Design the upright that carries one end of a rover gearbox, between a flat base plate and a deck 104 mm above it. Take the front end of its foot as the datum. Two 12 mm shafts cross it 55 mm above the base, at 44.9 and 106.9 mm. They turn in dry bushes of 16 mm outside and 8 mm length, with flanges of 20 × 2. A fixed 9 mm stud for an idler ends in it at 90.0 mm, 24.0 high. A 12 mm sliding rail passes at 24 mm, 12 high, and must not touch. A large gear wheel turns flat above the upright, its underside 91 mm over the base; it covers all that lies more than 19.6 mm behind the datum. The gears leave 10.3 mm along the shafts, flange included. The second shaft's bush loads it with up to 3.4 kN and the stud with up to 3 kN. Other uprights on the same base share these shafts, so the bores must line up. It works at 462 °C; two a year.

Alignment comes first. The foot is milled flat and the seats are bored from it, so each height depends on one face. Two 4 mm dowels and two M4 screws from below hold it to the base.

At two a year I cut it from 7.94 mm titanium grade 2 plate. With the 2 mm flange that fits the 10.3 mm gap and leaves 0.2 mm of float on the flange's side. On the other side the 8 mm bush stands 0.06 mm out of the plate, which leaves 0.14 mm. The worst bush presses on its seat with 3,400 / (16 × 7.94) = 27 MPa, and the stud with 3,000 / (9 × 7.94) = 42 MPa.

The plate is 72 mm high, 17 above the shafts. Only a 16 mm wide column at the front goes on up to the deck, where a third M4 screw ties it, so the gears' reaction doesn't hang on the foot alone. The stud is pressed into its hole. The rail's hole is 14 mm, which leaves 1 mm all round.

CAD program (build123d, mm):

```python
"""Front cheek.

Drawn in the rover's coordinates: the front end of the foot is at x = -376 and its underside at y = 48.
x points to the rear, y up, and z through the plate; the bushes' flanges lie on the face at z = 0.
"""

from collections import namedtuple
from math import acos, atan2, cos, degrees, dist, radians, sin, sqrt
from build123d import *

UP, DOWN, FAR, NEAR, REAR, FRONT = (Vector(v) for v in ((0, 0, 1), (0, 0, -1), (0, 1, 0), (0, -1, 0), (1, 0, 0), (-1, 0, 0)))


def polar(r, angle, about=(0, 0)):
    return (about[0] + r * cos(radians(angle)), about[1] + r * sin(radians(angle)))


def bearing_of(p, q):
    return degrees(atan2(q[1] - p[1], q[0] - p[0]))


def between(p, to_p, q, to_q):
    """The point at these distances from p and q, to the left of the line from p to q."""
    d = dist(p, q)
    return polar(to_p, bearing_of(p, q) + degrees(acos((d * d + to_p ** 2 - to_q ** 2) / (2 * d * to_p))), p)


def beside(p, dx, dy):
    return (p[0] + dx, p[1] + dy)


WHEEL_T = 6.35
CHEEK = 7.94
BLOCK = 12.7
PRESS = 0.03
SLIP = 0.02
FLOAT = 0.2
SHAFT_D = 12
PIVOT_D = 9
QUILL_D = 15
DRILL_D = 5
PITCHES = {3: 0.5, 4: 0.7, 5: 0.8, 8: 1.25, 10: 1.5, 12: 1.75}
BUSHES = {"Bush 40": (40, 46, WHEEL_T, 52, 2), "Bush 25": (25, 35, 15, 42, 3), "Bush 15": (15, 20, 6, 24, 2), "Bush 12": (12, 16, 8, 20, 2),
          "Bush 9": (9, 12, 6, 16, 2), "Short bush 9": (9, 12, 3, 16, 2), "Bush 5": (5, 8, 6, 10, 1.5), "Sleeve bush": (12, 16, 23.8, 16, 0),
          "Drive bush 12": (12, 16, 8, 20, 2), "Drive bush 9": (9, 12, 6, 16, 2), "Thrust bush": (28, 35, 15, 42, 3)}
SEAT = {bore: outside - PRESS for bore, outside, *_ in BUSHES.values()}
LIP = BUSHES["Bush 12"][4]
HUB_Z = 107
WHEELBASE = 1012
LEAN = 226
LOWER_FRONT = ((LEAN - WHEELBASE) / 2, HUB_Z)
FLOOR_Z = 48
INNER = 104
M = 2
PINION_Z = 18
BOX_Z = 103
RING_Z = 44
REVERSE_M, BACK_Z, IDLER_Z, REVERSE_Z = 1.5, 19, 28, 45  # reverse is the low gear, since it has to skid the rover round
CAM_M, CAM_PINION_Z, CAM_WHEEL_Z = 1.25, 17, 69
CENTRES = M * (PINION_Z + RING_Z) / 2
OUTPUT = (LOWER_FRONT[0] + sqrt(CENTRES ** 2 - (HUB_Z - BOX_Z) ** 2), BOX_Z)
LINE, TAKE_OFF = beside(OUTPUT, CENTRES, 0), beside(OUTPUT, 2 * CENTRES, 0)
IDLER = between(LINE, REVERSE_M * (BACK_Z + IDLER_Z) / 2, OUTPUT, REVERSE_M * (REVERSE_Z + IDLER_Z) / 2)
CAMSHAFT = beside(OUTPUT, CAM_M * (CAM_PINION_Z + CAM_WHEEL_Z) / 2, 0)
MITRES = {"Line mitre": (2, 20, SHAFT_D + SLIP, 28, 32, (4, 27.5)), "Side gear": (2, 20, QUILL_D + SLIP, 30, 32, (5, 27.5)), "Planet gear": (2, 20, SEAT[9], 30, 24, None),
          "Wrist mitre": (1, 26, SHAFT_D - PRESS, 20, 16, None), "Drill mitre": (1, 14, DRILL_D - PRESS, 10, 8.6, None), "Pinned mitre": (1, 14, DRILL_D + SLIP, 10, 14, (2, 11.5))}
MITRE_BACK = MITRES["Line mitre"][4]
GOING = (LINE[0], -160)
LOOSE_L = BUSHES["Sleeve bush"][2]
Dog = namedtuple("Dog", "length travel d root groove pcd sleeve pin dowel")
DOGS = {"Clutch dog": Dog(20, 10, 44, 35, 6.4, 28, QUILL_D, 20, 28), "Reverse dog": Dog(21, 5, 59, 51, 15.5, 42, 28, 35, 26)}
CLUTCH_ROOM, REVERSE_ROOM = (dog.length + dog.travel + 2 * FLOAT for dog in DOGS.values())
FRONT_CHEEK_Y = GOING[1] + MITRE_BACK + FLOAT
GEARS_FROM = FRONT_CHEEK_Y + CHEEK + LIP + FLOAT
REVERSE_FACE = GEARS_FROM + LOOSE_L
FORWARD_FACE = REVERSE_FACE + REVERSE_ROOM
TRAVEL_FACE = FORWARD_FACE + 28
SAMPLE_FACE = TRAVEL_FACE + CLUTCH_ROOM
BACK_CHEEK_Y = SAMPLE_FACE + LOOSE_L + FLOAT + LIP
FINAL_CHEEK_Y = FORWARD_FACE + LOOSE_L + FLOAT + LIP
PEDESTAL_Y = 72
CAM_CHEEK_Y = -192
OUTER_CHEEK_Y = -326
RAIL = (-352, 60)
SELECT_M = 1.5
SELECT_STEP = SELECT_M * PINION_Z
COUNTER = beside(TAKE_OFF, SELECT_STEP, 0)
SELECTORS = {"shoulder": polar(SELECT_STEP, 60, TAKE_OFF), "wrist": polar(SELECT_STEP, -60, TAKE_OFF)}
SELECT_CHEEK_Y = 212
SLIDE_GUIDES = [(-250, 48), (-250, 176)]
Cheek = namedtuple("Cheek", "y t foot corners holes below dowels above", defaults=[()])
DECK_TOP, CHEEK_TOP, RAIL_HOLE = FLOOR_Z + INNER, 120, (RAIL, SHAFT_D + 2)
CHEEKS = {
    "Front cheek": Cheek(FRONT_CHEEK_Y, CHEEK, (-376, -253), [(-253, CHEEK_TOP), (-348, CHEEK_TOP), (-360, 136), (-360, DECK_TOP), (-376, DECK_TOP)],
                         [(OUTPUT, SEAT[12]), (LINE, SEAT[12]), (IDLER, PIVOT_D - PRESS), RAIL_HOLE], (-368, -265), (-335, -277), (-368,)),
    "Final cheek": Cheek(FINAL_CHEEK_Y, BLOCK, (-398, -283), [(-283, 58), (-277.5, 64), (-277.5, 76), (-295, 88), (-310, 112), (-310, DECK_TOP), (-377, DECK_TOP), (-417, 122), (-417, 92)],
                         [(LOWER_FRONT, SEAT[25]), (OUTPUT, SEAT[12]), (IDLER, PIVOT_D + SLIP), RAIL_HOLE], (-386, -322), (-372, -308), (-366, -322)),
    "Back cheek": Cheek(BACK_CHEEK_Y, CHEEK, (-343, -192), [(-192, CHEEK_TOP), (-240, CHEEK_TOP), (-260, DECK_TOP), (-280, DECK_TOP), (-300, CHEEK_TOP), (-343, CHEEK_TOP)],
                        [(OUTPUT, SEAT[9]), (LINE, SEAT[12]), (TAKE_OFF, SEAT[9])], (-330, -285, -207), (-315, -222), (-270,)),
    "Axle pedestal": Cheek(PEDESTAL_Y, BLOCK, (-398, -326), [(-326, 66), (-378, 131), (-405, 131), (-417, 119), (-417, 92)], [(LOWER_FRONT, SEAT[25]), (RAIL, SEAT[12])],
                           (-386, -339), (-372, -331)),
    "Cam cheek": Cheek(CAM_CHEEK_Y, CHEEK, (-376, -262), [(-262, CHEEK_TOP), (-345, CHEEK_TOP), (-376, 72)], [(OUTPUT, SEAT[12]), (CAMSHAFT, SEAT[9]), (RAIL, SEAT[12])],
                       (-368, -274), (-335, -288)),
    "Outer cheek": Cheek(OUTER_CHEEK_Y, CHEEK, (-298, -257), [(-257, CHEEK_TOP), (-298, CHEEK_TOP)], [(CAMSHAFT, SEAT[9])], (-289, -266), (-277.5,)),
    "Selector cheek": Cheek(SELECT_CHEEK_Y, CHEEK, (-220, -167), [(-167, 139), (-220, 139)], [(p, SEAT[9]) for p in (TAKE_OFF, COUNTER, *SELECTORS.values())], (-210, -177), (-193.5,))}


def drill(d, start, way, depth, point=False):
    """A hole from start along way; point: it ends in the drill's cone."""
    plane = Plane(start, z_dir=way)
    add(Solid.make_cylinder(d / 2, depth, plane), mode=Mode.SUBTRACT)
    if point:
        add(Solid.make_cone(d / 2, 0, 0.3 * d, plane.offset(depth)), mode=Mode.SUBTRACT)


def tapped(d, start, way, depth):
    drill(d - PITCHES[d], start, way, depth + 3 * PITCHES[d], point=True)
    drill(d, start, way, depth)


def holes(d, places):
    with Locations(*places):
        Circle(d / 2, mode=Mode.SUBTRACT)


def rounded(points, r):
    face = Face(Wire.make_polygon(points))
    return face.fillet_2d(r, face.vertices())


name = "Front cheek"

c = CHEEKS[name]
with BuildPart() as part:
    with BuildSketch():
        add(rounded([*((x, FLOOR_Z) for x in c.foot), *c.corners], 3))
        for p, d in c.holes:
            holes(d, [p])
        if name == "Back cheek":  # the clutch slide passes under it
            with Locations((SLIDE_GUIDES[0][0], FLOOR_Z)):
                RectangleRounded(26, 16, 3, mode=Mode.SUBTRACT)
    extrude(amount=c.t)
    for xs, z, way in ((c.below, FLOOR_Z, FAR), (c.above, DECK_TOP, NEAR)):
        for x in xs:
            tapped(4, (x, z, c.t / 2), way, 9.5)
    for x in c.dowels:
        drill(4 - PRESS, (x, FLOOR_Z, c.t / 2), FAR, 10, point=True)

result = part.part
```
